A robot track's gear reducer hangs its pinion down through the carriage and must slide a few millimetres towards or away from the rack to set the mesh. Measured from its axis, the reducer has a 130 mm pilot 15 mm long, and four M10 threads 18 mm deep on the diagonals of a 165 mm circle; its upper end is 190 mm square. The carriage offers a milled pocket, 240 mm in the sliding direction and 254 across, with a 110 mm opening and M12 threads at ±85 and ±108 mm. Two jack screws push on one edge, 22 mm either side of the axis and 14 mm above the pocket's floor. The teeth push, 38.2 mm from the reducer's axis, with 8.9 kN across the slide, 3.4 kN along it and 3.2 kN along the reducer's axis, up or down. Sixty are made a year.

The reducer can't be bolted straight to the carriage and still slide, so a plate carries it: S235, 215 x 250 x 20 mm, plasma-cut and then faced on both sides, because it sets the pinion square to the rack.

A 130 mm register takes the pilot, with an 0.8 mm chamfer to lead it in. The 20 mm thickness holds the pilot's 15 and backs the jack screws at 14 mm height.

The reducer's M10 screws come from below. Their 10 mm heads sit in counterbores 11 mm deep, since the plate slides on that face.

Four slots, 13.5 x 21 mm, lie over the carriage's M12 threads and allow ±4.5 mm of movement. At 108 mm from the axis the screws stand outside the reducer's square top, so a key reaches them from above. Friction must hold √(8.9² + 3.4²) = 9.5 kN and a twist of 8.9 x 38.2 = 340 N m. The screws stand √(85² + 108²) = 137 mm from the axis, so the twist adds 340 / (4 x 137) = 0.62 kN at each: 0.38 across the slide and 0.49 along it. The worst placed screw holds √((8.9 / 4 + 0.38)² + (3.4 / 4 + 0.49)²) = 2.9 kN; at a coefficient of 0.1, and with 3.2 kN lifting the plate, that is 29 + 3.2 / 4 = 30 kN of clamping from each screw.

The part in build123d (millimetres):

```python
"""Reducer plate."""

import math
from build123d import *

DRIVE_PLATE_W, DRIVE_PLATE_L, DRIVE_PLATE_T = 215, 250, 20
DRIVE_SLOTS, DRIVE_SLOT_W, DRIVE_SLOT_L = [(x, y) for x in (-85, 85) for y in (-108, 108)], 13.5, 21
REDUCER_PILOT = 130
REDUCER_PCD = 165
CLEAR = {3: 3.4, 5: 5.5, 6: 6.6, 8: 9, 10: 11, 12: 13.5, 16: 17.5, 20: 22}
COUNTERBORE = {6: 11, 8: 15, 10: 18}
LEAD_IN = 0.8
DOWN = (0, 0, -1)


def square(pcd):
    """Four holes on the diagonals of a square flange."""
    a = pcd / 2 / math.sqrt(2)
    return [(x, y) for x in (-a, a) for y in (-a, a)]


DRIVE_PLATE_SINK = 11

with BuildPart() as part:
    with BuildSketch():
        Rectangle(DRIVE_PLATE_W, DRIVE_PLATE_L)
        Circle(REDUCER_PILOT / 2, mode=Mode.SUBTRACT)  # H7 register for the reducer's pilot
        with Locations(*DRIVE_SLOTS):
            SlotOverall(DRIVE_SLOT_L, DRIVE_SLOT_W, mode=Mode.SUBTRACT)
    extrude(amount=DRIVE_PLATE_T)
    chamfer(part.edges().filter_by(GeomType.CIRCLE).group_by(Axis.Z)[-1].sort_by(SortBy.RADIUS)[-1], LEAD_IN)
    with Locations(*[Plane((x, y, 0), z_dir=DOWN) for x, y in square(REDUCER_PCD)]):
        CounterBoreHole(CLEAR[10] / 2, COUNTERBORE[10] / 2, DRIVE_PLATE_SINK)

result = part.part
```
